- Takes the whole pump's weight from a lifting adapter down to the iron housing, so that the sheet-metal deck carries nothing.
- Heights are from the housing's boss, a flat 20 mm across with an M10 thread 17.5 mm deep.
- Deck: underside at 65 mm, with a 12 mm hole over the post. When not in use, a rubber plug in that hole reaches down to 62 mm and is up to 13.2 mm wide.
- Lifting adapter: an M8 stud 14 mm long under an 11 mm shoulder, which must seat at 61 mm.
- Load: 750 N, twice the pump's weight, pulling 11° off vertical at a hook 123.5 mm up.
- An inlet pipe of 36 mm diameter stands 35 mm away, centre to centre.
- Block at about 100 °C, in cabinet air.
- Production: 300 a year.

The slanted pull decides this part. Its sideways share is 750 × sin 11° = 143 N, and 123.5 mm up that puts 18 N m on the foot.

A locked M10 stud joins foot and boss. Tightened to 20 N m it pulls about 20 / (0.2 × 0.010) = 10 kN. On a foot 19 mm across inside its chamfer, the joint then stays shut to about 30 N m. The 20 mm post matches the boss and clears the inlet pipe by 7 mm.

It is 64 mm long and ends 1 mm under the deck, so the sheet is clear of it while the pump stands. A recess 15 mm wide and 3 mm deep in the top gives the rubber plug room, and its floor at 61 mm is the adapter's seat. The M8 thread runs 17 mm below that floor, enough for the 14 mm stud.

Two flats, 17 mm across, take a spanner. The post is turned from C45 bar and zinc-plated against rust.

The part in CadQuery (millimetres):

```python
"""Lifting post. The lifting adapter seats on the floor of its recess, in place of the deck's plug; the pump hangs from it at 11 degrees.

750 N at that slant put 18 N m on the post's foot, which its locked stud, at 20 N m, keeps shut to 30"""

from math import radians, tan
import cadquery as cq

UP, DOWN = 1, -1
BOTH = (1, -1)
PITCH = {3: 0.5, 4: 0.7, 5: 0.8, 6: 1, 8: 1.25, 10: 1.5}
DECK_Z = 290
SKIN = 1
AXIS_Z = 152
POST_D = 20
LIFT_Z = 72
POST_FLATS = (17, 25, 40)
POST_FOOT = AXIS_Z + LIFT_Z
POST_TOP = DECK_Z - SKIN - 1
POST_RECESS = (15, 3)
EYE_TAP = (8, 20)
LIFT_TAP = (10, 17.5)


def turned(*points):
    """Revolves a profile of radius and height about z."""
    return cq.Workplane("XZ").polyline(points).close().revolve(360, (0, 0), (0, 1))


def tap(z, way, d, depth):
    """A blind coarse thread, sunk up or down from z and drilled three pitches deeper."""
    core = round(d - PITCH[d], 1) / 2
    drilled = depth + 3 * PITCH[d]
    point = drilled + core / tan(radians(59))
    profile = [(0, 0), (d / 2, 0), (d / 2, depth), (core, depth), (core, drilled), (0, point)]
    return turned(*[(x, z + way * h) for x, h in profile])


def spanner_flats(across, z0, z1):
    return (
        cq.Workplane("XY", origin=(0, 0, z0))
        .pushPoints([(0, s * (across / 2 + 5)) for s in BOTH])
        .rect(2 * across, 10)
        .extrude(z1 - z0)
    )


r, high = POST_D / 2, POST_TOP - POST_FOOT
recess_d, recess_depth = POST_RECESS
post = (
    turned((0, 0), (r - 0.5, 0), (r, 0.5), (r, high - 0.5), (r - 0.5, high), (0, high))
    .cut(tap(0, UP, *LIFT_TAP))
    .cut(spanner_flats(*POST_FLATS))
    .cut(cq.Workplane("XY", origin=(0, 0, high)).circle(recess_d / 2).extrude(-recess_depth))
    .cut(tap(high, DOWN, *EYE_TAP))
)

result = post
```
